The hydrofoils of a small catamaran swing on steel pins, just above the deck. This part is the bearing at each end of a pin; four a year.

- The pin is 4 mm, h6, stainless.
- The lug that holds the bearing is printed nylon, 6 mm thick, with a 10.0 mm reamed hole right through.
- A retaining clip, 7 mm across, sits on the pin 1.6 mm outside the lug's outer face. It bears on this part when the foil is pushed sideways.
- Loads on each: about 50 N across the pin and 31 N along it.
- Slow swings through 11 degrees, many thousand times, wet and without grease.
- The foil's angle must not feel loose.
- It goes in from the outer face and must not work its way inward.

Running wet and dry by turns without grease rules out plain steel on nylon, which swells. Acetal hardly takes up water and slides well on stainless steel, and a bush this small is quickly turned from bar.

The bore is 4.1 mm, so the pin keeps nearly 0.1 mm of play once the bush is pressed in. The body is 10.08 mm in a 10.0 mm hole, a light press that stretches the printed lug by less than 1%. It's 6 mm long, to match the lug. The pressure from 50 N is under 2 MPa.

A flange of 12.5 x 1.5 mm stops the bush at the outer face and carries the clip. It leaves 0.1 mm of end play, and 31 N on the open ring under the clip is about 1.5 MPa. The inner end is chamfered outside to start it in the hole, and inside to ease the pin through.

The model, in CadQuery:

```python
"""Pivot bush."""

import cadquery as cq

PIN_D = 4
BUSH_D, BUSH_L, BUSH_PLAY, FLANGE_D, FLANGE_T = 10, 6, 0.1, 12.5, 1.5
BUSH_PRESS = 0.08  # in a reamed seat; the clip on the pin keeps the bush in


def turned(profile):
    """Revolves (radius, z) points about Z."""
    return cq.Workplane("XZ").polyline(profile).close().revolve(360, (0, 0), (0, 1))


shaft = PIN_D

r, inner = (BUSH_D + BUSH_PRESS) / 2, (shaft + BUSH_PLAY) / 2
result = turned([(inner, FLANGE_T), (inner, 0.3 - BUSH_L), (inner + 0.3, -BUSH_L), (r - 0.4, -BUSH_L), (r, 0.4 - BUSH_L), (r, 0), (FLANGE_D / 2, 0), (FLANGE_D / 2, FLANGE_T)])
```
